The base of our palletizing robot has a narrow nose at its front, and the nose's edge needs closing and stiffening from below. Take the column's axis as datum. The nose is part of a 10 mm steel deck, 364 wide. It begins 580 ahead of the axis and ends at 745. Its two front corners are cut at 45°, 34 each way, and all four resulting corners are rounded to 15.

Two upright bars, 6 thick and 70 deep, come from behind under the deck and end at 580, with their outer faces 364 apart. The new piece should carry on their line. The deck's underside is 75 above a floor that is sometimes wet. Someone of 100 kg may step on the front edge. Everything is S235, coated together. Quantity: 100 a year.

One strip can follow the whole nose, so there are no welded corners to grind. It is laser-cut from 6 mm S235, 70 high, and bent four times by 45°. The inside radius is 9 mm, one and a half thicknesses. That gives the 15 mm outside that matches the deck's corners, so deck and strip end flush.

Thickness and height are those of the bars behind. The strip's ends butt against them face to face, and 5 mm stays free above the floor.

A person on the front edge bends the nose about the place where it begins: 1000 N × 165 mm = 165 Nm. The two 6 × 70 sides alone have a section modulus of 9800 mm³, so they see 17 MPa. The strip is welded to the deck and to both bars before coating.

CAD program (CadQuery, mm):

```python
"""Nose skirt."""

import math
import cadquery as cq

DECK_FRONT = -580
NOSE_HALF, NOSE_FRONT, NOSE_CUT = 182, -745, 34
KEEL_T, KEEL_H = 6, 70


def nose_line(inset=0):
    """The nose's right half, from the deck's front edge forward."""
    cut = NOSE_CUT - inset * (2 - math.sqrt(2))
    half, front = NOSE_HALF - inset, NOSE_FRONT + inset
    return [(half, DECK_FRONT), (half, front + cut), (half - cut, front)]


def mirrored(points):
    return points + [(-x, y) for x, y in reversed(points)]


def nose_block(inset=0):
    """The solid nose, its four front corners rounded."""
    return (
        cq.Workplane("XY")
        .polyline(mirrored(nose_line(inset)))
        .close()
        .extrude(-KEEL_H)
        .edges("|Z and (not >Y)")
        .fillet(2.5 * KEEL_T - inset)
    )


def make_nose_skirt():
    return nose_block().cut(nose_block(KEEL_T))


result = make_nose_skirt()
```
